A stereo microscope head of up to 3 kg, with a 76.0 mm barrel under a shoulder, is carried in front of a focus slide and must stand square to it within a fraction of a degree, without adjustment. From the barrel's axis and the shoulder's seat, an 8 mm cross bolt passes through the slide's 43 mm wide lug 85 mm behind and 24.5 mm below. The lug is 14 mm thick, with a round end, and rises at 12 degrees from the slide to the bolt. The slide's flat front face is 115.5 mm behind and reaches 74.5 mm below the seat. Beyond 110 mm behind the axis the part must pass between two knobs 64 mm apart. An M4 thumb screw locks the barrel from one side. It is wiped with alcohol; plan for 5,000 a year.

The weight wants to turn the arm about the bolt, and I use that to set it square. A heel at the foot of the back wall, 45 mm below the bolt, is pressed on the slide with 30 x 85 / 45 = 57 N. On the back wall only this 8 mm high heel is milled; the rest stands 0.4 mm clear, so its cast surface cannot tilt the arm.

At this volume the hollow shape suits die casting in A380, drafted, and open above and below between the cheeks; a side core forms the outside of the back wall and the window for the lug. Two cheeks, 59 mm apart outside, pass between the knobs and deepen to 72.5 mm at the back, to reach the heel. The moment is greatest at the bolt, 30 x 85 = 2550 N mm. Bosses inside them are milled to 43.2 mm for the lug, and the bolt holes are reamed 8.1 mm.

The ring is 91 mm across and gives the barrel 24.5 mm of depth. Its bore is finished to 76.1 mm on three pads only, with relief between them. The thumb screw goes through one pad and pushes the barrel on the other two. The shoulder rests on a machined rim, 1 mm proud.

The part in CadQuery (millimetres):

```python
"""Ring arm, from the barrel's axis and the deck, which lies 1 mm below the shoulder's seat; the slide is toward +Y."""

from math import radians, sin, tan
import cadquery as cq

REACH = 159
STOCK, LEAD_IN = 0.5, 0.5  # on cast faces that are machined; chamfer of the ring's bore
WAY_Y = -30
SLIDE_W = 43
SLIDE_T = 13.5
SLIDE_Z = 33
LUG_Y, LUG_Z = -44, 50
LUG_R, LUG_SLOPE = 7, 12
ARM_Z, ARM_W, ARM_H, ARM_PARTING = 106.5, 59, 23.5, -3
ARM_BACK = REACH + WAY_Y - SLIDE_T
ARM_BOLT = (REACH + WAY_Y + LUG_Y, SLIDE_Z + LUG_Z - ARM_Z)
GUSSET_H, GUSSET_L, POCKET_W, POCKET_L, BACK_WALL = 72.5, 48, 50, 47.5, 5.5
RING_D, RIM_D, RIM_H, RELIEF_D, PAD_ANGLE = 91, 85, 1, 78, 35
RING_BORE = 76.1  # takes the 76 mm stereo head
HEAD_SCREW_Z, CHEEK_X, BULGE_R = -12, 29, 19
BOSS_GAP, BOLT_FIT, SPOT_D = SLIDE_W + 0.2, 8.1, 17  # cheeks and lug are reamed for the bolt
HEEL_H, WALL_Y = 8, ARM_BACK - 0.4  # the bolt and a milled heel set the arm square; above the heel the wall stands clear


def turned(*outline):
    """A round piece from its half section (radius, z)."""
    return cq.Workplane("XZ").polyline(outline).close().revolve(360, (0, 0, 0), (0, 1, 0))


def arm_hollows():
    """The rooms between the cheeks, under the deck and in the deck."""
    back = ARM_BACK - BACK_WALL
    front = back - POCKET_L
    lower_plan = (
        cq.Sketch()
        .push([(0, back + 1.7 - (back - 5) / 2)])
        .rect(POCKET_W + 1.6, back - 5)
        .reset()
        .vertices()
        .fillet(3)
    )
    lower = (
        cq.Workplane("XY", origin=(0, 0, -GUSSET_H))
        .placeSketch(lower_plan)
        .extrude(GUSSET_H - ARM_H, taper=1.4)
    )
    under_plan = (
        cq.Sketch()
        .push([(0, front - 3.5 - (front - 30) / 2)])
        .rect(POCKET_W - 1, front - 30)
        .reset()
        .circle(RIM_D / 2, mode="s")
        .push([(0, front + 7)])
        .circle(BULGE_R + 2.5, mode="s")
        .reset()
        .vertices()
        .fillet(2)
    )
    under = (
        cq.Workplane("XY", origin=(0, 0, -ARM_H))
        .placeSketch(under_plan)
        .extrude(ARM_H - 3.5, taper=2)
        .faces(">Z")
        .edges()
        .fillet(0.8)
    )
    upper_plan = (
        cq.Sketch()
        .push([(0, back - POCKET_L / 2)])
        .rect(POCKET_W, POCKET_L)
        .push([(0, front + 7)])
        .circle(BULGE_R)
        .reset()
        .clean()
        .vertices(">>X[-2] or <<X[-2]")
        .fillet(5)
        .reset()
        .vertices(">X or <X")
        .fillet(2)
    )
    upper = cq.Workplane("XY").placeSketch(upper_plan).extrude(-ARM_H, taper=2)
    return lower, under, upper


def arm_window():
    """The opening for the lug in the back wall"""
    drop = (-LUG_Y - SLIDE_T - BACK_WALL / 2) * tan(radians(LUG_SLOPE))
    outline = cq.Sketch().rect(SLIDE_W + 2.5, 2 * LUG_R + 4).vertices().fillet(1.5)
    return (
        cq.Workplane("XZ", origin=(0, ARM_BACK, ARM_BOLT[1] - drop))
        .placeSketch(outline)
        .extrude(BACK_WALL + 2, taper=3)
    )


def arm_casting():
    r = RING_D / 2
    lower, under, upper = arm_hollows()
    plan = cq.Workplane("XY", origin=(0, 0, ARM_PARTING)).placeSketch(
        cq.Sketch().push([(0, (ARM_BACK + 3) / 2)]).rect(ARM_W, ARM_BACK + 3).reset()
    )
    side = (
        cq.Workplane("YZ", origin=(-ARM_W, 0, 0))
        .polyline([
            (0, 0), (0, -ARM_H), (ARM_BACK - GUSSET_L, -ARM_H), (ARM_BACK - 4.5, -GUSSET_H), (ARM_BACK + STOCK, -GUSSET_H),
            (ARM_BACK + STOCK, HEEL_H - GUSSET_H), (WALL_Y, HEEL_H + 1 - GUSSET_H), (WALL_Y, 0),
        ])
        .close()
        .extrude(2 * ARM_W)
        .edges("|X")
        .edges(cq.selectors.NearestToPointSelector((0, ARM_BACK - GUSSET_L, -ARM_H)))
        .fillet(10)
    )
    arm = (
        plan.extrude(-GUSSET_H - ARM_PARTING, taper=0.6)
        .union(plan.extrude(-ARM_PARTING, taper=3))
        .intersect(side)
        .faces(">Z")
        .edges("|Y")
        .fillet(1.2)
        .cut(lower)
        .cut(upper)
        .cut(arm_window())
    )
    arm = arm.newObject(arm.faces(">Z").val().innerWires()[0].Edges()).fillet(1)

    # bosses that grip the lug, with a lead-in
    boss = turned(
        (0, SLIDE_W / 2 - 2 * STOCK), (1.5, SLIDE_W / 2 - 2 * STOCK), (6.5, SLIDE_W / 2 - STOCK / 2),
        (9, SLIDE_W / 2 + 1), (9.5, POCKET_W / 2 + 1), (0, POCKET_W / 2 + 1),
    )
    for s in (-1, 1):
        arm = arm.union(boss.rotate((0, 0, 0), (0, 1, 0), s * 90).translate((0, *ARM_BOLT)))

    ring = (
        turned(
            (0, -ARM_H), (r - 0.4, -ARM_H), (r, ARM_PARTING), (r - 0.15, 0.3), (RIM_D / 2, 0.3),
            (RIM_D / 2 - 0.3, RIM_H + STOCK), (0, RIM_H + STOCK),
        )
        .edges("%CIRCLE")
        .filter(lambda e: abs(e.radius() - (r - 0.15)) < 0.01)
        .fillet(2.5)
        .edges("%CIRCLE")
        .filter(lambda e: abs(e.radius() - (r - 0.4)) < 0.01)
        .fillet(1)
    )
    return arm.union(ring).cut(ring_hollow()).cut(under)


def ring_hollow():
    """The ring's bore as cast: relieved between three pads."""
    top = RIM_H + STOCK
    draft = (ARM_H + top) * tan(radians(1.5))
    relief_r, bore_r = RELIEF_D / 2, RING_BORE / 2 - 0.2
    pad_w = relief_r * sin(radians(PAD_ANGLE / 2))  # half width
    hollow = turned((0, top), (relief_r, top), (relief_r - draft, -ARM_H), (0, -ARM_H))
    pad = (
        cq.Workplane("YZ", origin=(relief_r - 6, 0, 0))
        .polyline([(-pad_w, top), (pad_w, top), (pad_w + draft, -ARM_H), (-pad_w - draft, -ARM_H)])
        .close()
        .extrude(12)
    )
    for angle in (0, 120, 240):
        hollow = hollow.cut(pad.rotate((0, 0, 0), (0, 0, 1), angle))
    return hollow.union(turned((0, top), (bore_r, top), (bore_r - draft, -ARM_H), (0, -ARM_H)))


arm = (
    arm_casting()
    .cut(cq.Workplane("XY", origin=(0, 0, RIM_H)).circle(RING_D / 2).extrude(1))
    .faces(">Z")
    .workplane(origin=(0, 0, 0))
    .cskHole(RING_BORE, RING_BORE + 2 * LEAD_IN, 90)
    .cut(cq.Workplane("XY", origin=(0, *ARM_BOLT)).box(BOSS_GAP, 20, 20))
    .cut(cq.Workplane("XY", origin=(0, ARM_BACK, -GUSSET_H)).box(ARM_W, 2, 4 * HEEL_H, centered=(True, False, True)))
    .cut(cq.Workplane("YZ", origin=(0, *ARM_BOLT)).circle(BOLT_FIT / 2).extrude(ARM_W, both=True))
)
for s in (-1, 1):
    arm = arm.cut(cq.Workplane("YZ", origin=(s * CHEEK_X, *ARM_BOLT)).circle(SPOT_D / 2).extrude(s * 2))
arm = arm.cut(cq.Workplane("YZ", origin=(0, 0, HEAD_SCREW_Z)).circle(4 / 2).extrude(RING_D))

result = arm
```
